A hand tightens this knob to lock the slope of a laboratory drive head, and slackens it by half a turn to tilt.

- Sits on a steel stud, 11 mm across, whose top end is 91 mm above the tilt axis.
- The housing below rises as a shallow cone to 61.5 mm above the same axis, around the stud. Behind the stud its roof climbs higher, at 12°: to 64 mm at 9 mm from the stud's middle, and to 66.5 mm at 21 mm. The knob must not touch it when tight.
- Torque by hand: 1.5 to 2 Nm, both ways, several times a day.
- Knob and stud never come apart in service.
- Wiped with ethanol; acetone splashes.
- Needed: 3,000 a year.

Two newton-metres from wet or gloved fingers calls for a shape that does not rely on friction. I use a star 42 mm across with seven hollows. At the rim the fingers push with 2 / 0.042 = 48 N on each side.

The material is bakelite, compression-moulded round the stud. It is stiff, withstands the solvents and, once the stud is knurled and grooved, needs no separate fastening.

The stud sits 24 mm deep. Bakelite does not bond to steel: on a smooth stud only its shrinkage grips, which can slacken over the years. So I ask the stud's designer for a knurl on the buried end, no more than 11 mm across, against turning, and a groove 3 mm wide and 1 mm deep against pulling off, from 5 to 8 mm below the stud's top. The knob is drawn with the ring that fills this groove, but the stud as drawn is still smooth: it must get knurl and groove before the knob is made. The groove leaves 21 mm of knurl, and at 2 Nm the joint's shear is 2,000 / (2π x 5.5² x 21) = 0.50 MPa. Even a pull of 500 N would shear the ring at only 500 / (π x 11 x 3) = 4.8 MPa; bakelite breaks at some 40 MPa. Above the stud 6.8 mm of material remains.

The knob's foot is 67 mm above the tilt axis, 5.5 clear of the housing's cone and 3 clear of the roof behind it. It starts as an 18 mm neck, with 3.5 mm of wall round the stud, and flares to 41 mm across 17.5 mm higher. Fingertips fit under the flare.

The model, in CadQuery:

```python
"""Tilt knob. The origin is the middle of its foot, 67 mm above the tilt axis; Z runs up along the stud."""

import cadquery as cq


def spin(corners):
    """Revolves (r, z) corners about Z."""
    return cq.Workplane("XZ").polyline(corners).close().revolve(360, (0, 0, 0), (0, 1, 0))


def star_body(d):
    k = d / 42
    body = (
        cq.Workplane("XZ")
        .moveTo(0, 0)
        .lineTo(8 * k + 1, 0)
        .lineTo(8.3 * k + 1, 6 * k)
        .threePointArc((13 * k, 13 * k), (20.5 * k, 17.5 * k))
        .lineTo(21 * k, 21 * k)
        .lineTo(20.5 * k, 25 * k)
        .threePointArc((12 * k, 29.2 * k), (4 * k, 30.8 * k))
        .lineTo(0, 30.8 * k)
        .close()
        .revolve(360, (0, 0, 0), (0, 1, 0))
    )
    scallop = spin([(0, 0), (9.7 * k, 0), (9 * k, 21 * k), (9.5 * k, 33 * k), (0, 33 * k)]).val()
    scallops = (
        cq.Workplane("XY")
        .polarArray(26.5 * k, 0, 360, 7)
        .eachpoint(lambda place: scallop.moved(place))
    )
    return body.cut(scallops)


TILT_KNOB_D = 42
TILT_KNOB_Z = 67
STUD_D = 11
STUD_TOP = 91
GROOVE_Z = 83  # lower edge of the stud's groove, above the tilt axis
GROOVE_W = 3
GROOVE_DEPTH = 1

# The bakelite fills the stud's groove; the stud's knurl, no more than STUD_D across, is not drawn
stud = cq.Workplane("XY").circle(STUD_D / 2).extrude(STUD_TOP - TILT_KNOB_Z)
groove = (
    cq.Workplane("XY", origin=(0, 0, GROOVE_Z - TILT_KNOB_Z))
    .circle(STUD_D)
    .circle(STUD_D / 2 - GROOVE_DEPTH)
    .extrude(GROOVE_W)
)
knob = star_body(TILT_KNOB_D).cut(stud.cut(groove))

result = knob
```
